Design the fan-end cover of a closed 2.2 kW motor. It holds the rear bearing and the fan cowl.

Distances run rearward from the grey-iron frame's rear face, which has a 142 mm H7 register 5 mm deep. Four M6 threads in the frame's lugs lie at ±66 mm sideways and ±43 mm in height. The 52 x 15 mm bearing spans 4 to 19 mm and must float; a wave washer needs 2 mm behind it. A 40 x 5 mm seal on the 25 mm shaft spans 22.5 to 27.5 mm. Windings reach 10 mm, at radii of 41 to 63.5 mm; inside them the rotor's blades end at 0 mm. The fan starts at 41 mm.

The cowl, 87 mm in inside radius, starts at 3 mm. Three radial M5 screws hold it at 10.5 mm: one on top, two 27° below horizontal. Air leaves forward under its rim, where a 12 mm finger must not enter.

The bearing sees 127 N from the belt and 110 N from the washer. IP44, 80 K of warming, 20,000 a year.

Sand-cast grey iron suits this cover: it grows with the iron frame and the steel bearing, and takes the cowl's threads directly. It is held by its hub while spigot and bearing seat are turned in one chucking, so the two run true.

The seat's floor lies 2 mm behind the bearing. That is the wave washer's room, and the bearing can slide as the shaft grows. The dished wall is 5 mm thick and stays 4 mm behind the windings.

Cooling air has to pass between shield and cowl, so only five separate ears reach outward, to 0.2 mm under the cowl. Their rear edges are bevelled to lead it on. The two upper side ears take frame screws, the top one a cowl screw, and the two wider lower ears take one of each, with about 2.5 mm of iron between the holes.

A bead round the rim narrows the air outlet to about 10.5 mm. Without it the gap would be 12 mm or more, enough for the finger.

The part in build123d (millimetres):

```python
"""Rear shield. x runs rearward along the motor's axis and z up; the frame's rear face, the brief's zero, is at x = 217."""

import math
from functools import cache
from build123d import *

BEARING_D = 52
BEARING_W = 15
REAR_BEARING = 221
WAVE_GAP = 2
SEAL_D = 40
SEAL_DEPTH = 6.5
RELIEF_D = 44
HUB_BORE = 26
BOSS_R = 32
REAR_FLOOR = REAR_BEARING + BEARING_W + WAVE_GAP
FRAME_X1 = 217
SHELL_R = 75
DRAFT = 1.5
SCREW_Y = 66
SCREW_Z = 43
SHIELD_SCREWS = [(y, z) for y in (SCREW_Y, -SCREW_Y) for z in (SCREW_Z, -SCREW_Z)]
SPIGOT_D = 142
SPIGOT_L = 4
SPIGOT_T = 3.5
HUB_R = 31
EAR_X, EAR_T, REAR_DISH, REAR_FACE = 222, 11, 236, 248
COWL_R = 88
COWL_T = 1
COWL_SCREWS = (90, 207, 333)  # 3 degrees off even spacing, to leave a wall to the shield's screws
COWL_SCREW_X, EAR_R = EAR_X + EAR_T / 2, COWL_R - COWL_T - 0.2


def lean(depth, angle=DRAFT):
    return depth * math.tan(math.radians(angle))


def across(x):
    return Plane.YZ.offset(x)


def radial(x, r, angle):
    """A place on a cylinder about X, with its z pointing outward."""
    return Rot(angle - 90, 0, 0) * Pos(x, 0, r)


def both_sides(points):
    """The points and their mirror images in the first axis."""
    return points + [(p[0], -p[1], *p[2:]) for p in reversed(points)]


def outline(points):
    """A polygon; a third number rounds that corner."""
    with BuildSketch() as s:
        with BuildLine():
            Polyline([p[:2] for p in points], close=True)
        make_face()
        for p in points:
            if len(p) > 2:
                fillet(s.vertices().sort_by_distance((*p[:2], 0))[0], p[2])
    return s.face()


def prism(points, plane, amount, taper=0):
    """An outline drawn out from a plane; with a taper it narrows on its way."""
    with BuildPart() as p:
        with BuildSketch(plane):
            add(outline(points))
        extrude(amount=amount, dir=plane.z_dir)
        if taper:
            draft([f for f in p.faces() if abs(f.normal_at().dot(plane.z_dir)) < 0.5], plane, taper if amount > 0 else -taper)
    return p.part


def turned(points, axis=Axis.X):
    """A body of revolution from (x, r) points, or from (r, z) points about Z."""
    with BuildPart() as p:
        with BuildSketch(Plane.XY if axis == Axis.X else Plane.XZ):
            add(outline(points))
        revolve(axis=axis)
    return p.part


def rod(d, x0, x1, y=0, z=0):
    return Solid.make_cylinder(d / 2, x1 - x0, Plane((x0, y, z), z_dir=(1, 0, 0)))


def drilled(d, depth, tap=0, tap_depth=0):
    """The room of a blind hole that goes down from z = 0."""
    mouth = [(tap / 2, 1), (tap / 2, -tap_depth), (d / 2, -tap_depth)] if tap else [(d / 2, 1)]
    return turned([(0, 1), *mouth, (d / 2, -depth), (0, -depth - 0.3 * d)], Axis.Z)


def bearing_room(floor, way, depth):
    """Bearing seat, relief, seal seat and shaft hole as (x, r), from the seat's mouth outward."""
    steps = [(depth, BEARING_D + 1), (depth - 0.5, BEARING_D), (0, BEARING_D), (0, RELIEF_D), (-0.6, SEAL_D + 0.6), (-1.2, SEAL_D), (-SEAL_DEPTH, SEAL_D),
             (-SEAL_DEPTH, HUB_BORE), (-10, HUB_BORE)]
    return [(floor + way * s, d / 2) for s, d in steps]


def spigot(face, way):
    """Seating face and spigot of a shield as (x, r), from the rim inward."""
    r, end = SPIGOT_D / 2, face + way * SPIGOT_L
    return [(face, SHELL_R - 0.1), (face, r), (end - way * 0.5, r), (end, r - 0.5), (end, r - SPIGOT_T)]


REAR_ROOM = bearing_room(REAR_FLOOR, -1, BEARING_W + WAVE_GAP + 1)


@cache
def rear_shield_body(reach=EAR_R, taper=0):
    """Dish, hub and the ears that take the shield's and the cowl's screws."""
    mouth, ear = REAR_ROOM[0][0], math.degrees(math.atan2(SCREW_Z, SCREW_Y))
    with BuildPart() as p:
        for angle, width in ((ear, 17), (180 - ear, 17), (90, 13), (177 + ear, 22), (3 - ear, 22)):
            add(Rot(angle, 0, 0) * prism(both_sides([(69, width / 2 + 3), (95, width / 2 - 1)]), across(EAR_X), EAR_T, DRAFT))
        add(turned([(EAR_X, 0), (EAR_X, reach), (EAR_X + EAR_T, reach - lean(EAR_T, taper)), (EAR_X + EAR_T, 0)]), mode=Mode.INTERSECT)
        add(turned([(EAR_X, 0), (EAR_X, EAR_R + EAR_T - 1.2), (EAR_X + EAR_T, EAR_R - 1.2), (EAR_X + EAR_T, 0)]), mode=Mode.INTERSECT)  # leads the cowl on
        add(turned([(REAR_FACE, 0), (REAR_FACE, HUB_R - 0.4, 2), (REAR_DISH, HUB_R, 3), (REAR_DISH, SHELL_R - 2.5, 9), (EAR_X, SHELL_R - 2),
                    (EAR_X, SHELL_R + 1.6), (FRAME_X1 + 1.5, SHELL_R + 1.5),  # a bead narrows the air outlet to 10.5, against fingers
                    *spigot(FRAME_X1, -1), (REAR_DISH - 5, 67, 5), (REAR_DISH - 5, BOSS_R + 0.4, 3), (mouth, BOSS_R), (mouth, 0)]))
    return p.part


with BuildPart() as p:
    add(rear_shield_body())
    add([turned([(REAR_ROOM[0][0], 0), *REAR_ROOM, (REAR_FACE, 0)]), *[rod(6.6, FRAME_X1, REAR_FACE, y, z) for y, z in SHIELD_SCREWS],
         *[radial(COWL_SCREW_X, COWL_R - COWL_T, a) * drilled(4.2, 10, 5, 8) for a in COWL_SCREWS]], mode=Mode.SUBTRACT)

result = p.part
```
